200,000 a year of a screw closure for a reusable glass media bottle. All heights are from the glass rim.

The neck has a GL45 round thread, pitch 4, right hand, from −19 to −4.5. Inside the closure, GL45 asks for 45.15 to 45.55 mm at the roots and 42.45 to 42.85 at the crests. A 48 mm glass collar tops out at −24.5. The mouth is formed at 29.7 to 30.6 mm, nominally 30, with a 1.2 mm rounded edge.

A plastic pouring ring on the rim, open to 36 mm, has its top edge at +1, 40.6 to 41.6 mm across. In a nominal mouth, clear it, but push one left high to within 0.7 mm of home.

It must seal liquid upside down at 2 N·m or less by hand, vent within one turn back, and come off within four. It is steamed at 121 °C, always loosened to vent, and touches media, ethanol and bleach.

The mouth varies by 0.9 mm, so a straight plug would be loose in one bottle and jam in the next. A lip under the roof ends in a cone at 25° to the axis, which follows the bore by moving down. As drawn it wedges 0.2 mm a side into the rounded edge. The lip is 0.4 mm thick at the tip and about 1.5 mm at the roof, without undercut.

Polypropylene bears the steam and needs no liner. The cap is injection moulded on an unscrewing core, because stripping the thread would stretch it about 6%.

A rib under the roof clears the ring by 0.6 mm, which a 30.6 mm mouth just uses up. The threads overlap by 12 mm, so the cap is off in three turns; half a turn lifts it 2 mm and vents.

For grip there are 36 ribs, 1 mm proud, drafted 1°, above a smooth 54 mm band. The gate sits in a well 0.5 mm deep in the 2 mm roof.

CAD program (FreeCAD, mm):

```python
"""Cap, open end down. z = 0 is its lower edge and the glass rim lies at z = 20.

HEIGHT, LEDGE_Z and CAP_Z are heights above the bottle's foot.
"""

import math

import FreeCAD as App
import Part
from FreeCAD import Vector

THREAD_D = 45
PITCH = 4
TURNS = 3  # from shut to free
HEIGHT = 176
SEAT_H = 4.5
LEDGE_Z = HEIGHT - SEAT_H
RING_D = 41.6
FLARE_H, EDGE_W = 1, 0.5  # drip edge above the rim
DRAFT = 1
CAP_D, CAP_H, BAND_H = 54, 25, 5.5
SKIRT_D, TOP_D, EDGE_R, BAND_R = 49.6, 48, 2.5, 0.6
RIBS, RIB_D, RIB_CIRCLE_D, RIB_ROOT_R = 36, 2.8, 48.8, 0.5
DIMPLE_D, DIMPLE_H, PIP_D = 5.5, 0.5, 1.8  # gate well and the gate's pip
ROOF, ENTRY_D, ENTRY_H = 2, 48, 2  # roof, and the plain mouth below the thread
HEADROOM = 3  # GL45 cap: from the rim to the ceiling
LIP_H, TIP_D, TIP_W = 5, 29.4, 0.4  # sealing lip, without undercut
CONE_ANGLE, CONE_H = 25, 2  # its cone, which the thread wedges 0.2 a side into the mouth
LAND_W, RESERVE = 1.2, 0.6  # rib that pushes the ring home; its gap lets the cone follow a wide bore or creep
CEILING = CAP_H - ROOF
CAP_Z = HEIGHT + HEADROOM - CEILING
CAP_THREAD_Z = LEDGE_Z - TURNS * PITCH - CAP_Z


def run(rise, angle=DRAFT):
    return rise * math.tan(math.radians(angle))


LAND_R, LAND_H = (RING_D - EDGE_W) / 2, HEADROOM - FLARE_H - RESERVE
LAND_Z, LIP_Z, WELL_Z = CEILING - LAND_H, CEILING - LIP_H, CAP_H - DIMPLE_H
CONE_R = TIP_D / 2 + run(CONE_H, CONE_ANGLE)
GATE_WELL = [(PIP_D / 2, CAP_H), (PIP_D / 2 + 0.2, WELL_Z, 0.3), (DIMPLE_D / 2 - 0.8, WELL_Z, 0.8), (DIMPLE_D / 2, CAP_H)]
CAP_CROWN = [(0, 0), (TOP_D / 2 + CAP_H, 0), (TOP_D / 2, CAP_H, EDGE_R), (0, CAP_H)]  # the ribs run out at 45 degrees
CAP_INSIDE = [
    (0, 0), (ENTRY_D / 2, 0), (ENTRY_D / 2 - run(ENTRY_H), ENTRY_H, 1),  # mouth
    (THREAD_D / 2, CAP_THREAD_Z), (THREAD_D / 2, CEILING, 0.6),  # thread
    (LAND_R + LAND_W / 2 + run(LAND_H), CEILING, 0.5), (LAND_R + LAND_W / 2, LAND_Z),  # rib over the ring
    (LAND_R - LAND_W / 2, LAND_Z), (LAND_R - LAND_W / 2 - run(LAND_H), CEILING, 0.5),
    (CONE_R + run(LIP_H - CONE_H), CEILING, 0.5), (CONE_R, LIP_Z + CONE_H), (TIP_D / 2, LIP_Z),  # sealing lip
    (TIP_D / 2 - TIP_W, LIP_Z), (TIP_D / 2 - TIP_W - run(LIP_H), CEILING, 0.5), (0, CEILING)]


def half_section(corners):
    """Face in the XZ plane; a corner's third number is its fillet radius, the first corner is sharp."""
    points = [Vector(c[0], 0, c[1]) for c in corners]
    edges = []
    end = points[0]
    for i in range(1, len(corners)):
        p = points[i]
        if len(corners[i]) > 2:
            radius = corners[i][2]
            back = (points[i - 1] - p).normalize()
            ahead = (points[(i + 1) % len(points)] - p).normalize()
            half = back.getAngle(ahead) / 2
            middle = (back + ahead).normalize() * (radius / math.sin(half) - radius)
            start = p + back * (radius / math.tan(half))
            edges.append(Part.LineSegment(end, start).toShape())
            end = p + ahead * (radius / math.tan(half))
            edges.append(Part.Arc(start, p + middle, end).toShape())
        else:
            edges.append(Part.LineSegment(end, p).toShape())
            end = p
    edges.append(Part.LineSegment(end, points[0]).toShape())
    return Part.Face(Part.Wire(edges))


def revolved(corners):
    return half_section(corners).revolve(Vector(0, 0, 0), Vector(0, 0, 1), 360)


def grip_outline(z, inset):
    """Skirt and ribs with rounded roots, drawn in by the inset."""
    skirt_r, rib_r, root_r = SKIRT_D / 2 - inset, RIB_D / 2 - inset, RIB_ROOT_R + inset
    # the root's centre, from its distances to the axis and to the rib's centre
    rib_x, root_x, gap = RIB_CIRCLE_D / 2, SKIRT_D / 2 + RIB_ROOT_R, RIB_D / 2 + RIB_ROOT_R
    angle = math.acos((rib_x**2 + root_x**2 - gap**2) / (2 * rib_x * root_x))
    to_axis = Vector(-math.cos(angle), -math.sin(angle), 0)
    root = to_axis * -root_x
    to_rib = (Vector(rib_x, 0, 0) - root).normalize()
    side = [root + d * root_r for d in (to_rib, (to_rib + to_axis).normalize(), to_axis)]
    half_pitch = math.pi / RIBS
    rib = [Vector(p.x, -p.y, 0) for p in reversed(side)]
    rib += [Vector(rib_x + rib_r, 0, 0)] + side
    rib += [Vector(skirt_r * math.cos(half_pitch), skirt_r * math.sin(half_pitch), 0)]
    points = []
    for i in range(RIBS):
        turn = App.Rotation(Vector(0, 0, 1), i * 360 / RIBS)
        points += [turn.multVec(p) + Vector(0, 0, z) for p in rib]
    points.append(points[0])
    return Part.Wire([Part.Arc(*points[i:i + 3]).toShape() for i in range(0, len(points) - 1, 2)])


# smooth band
band = Part.makeCone(CAP_D / 2, CAP_D / 2 - run(BAND_H), BAND_H)
band = band.makeFillet(BAND_R, [e for e in band.Edges if e.CenterOfMass.z > BAND_H - 0.01])

# ribbed grip
grip = Part.makeLoft([grip_outline(BAND_H, 0), grip_outline(CAP_H, run(CAP_H - BAND_H))], True, True)

cap = band.fuse(grip).removeSplitter()
cap = cap.common(revolved(CAP_CROWN))
cap = cap.cut(revolved(CAP_INSIDE))
cap = cap.cut(revolved(GATE_WELL))

result = cap.removeSplitter()
Part.show(result)
```
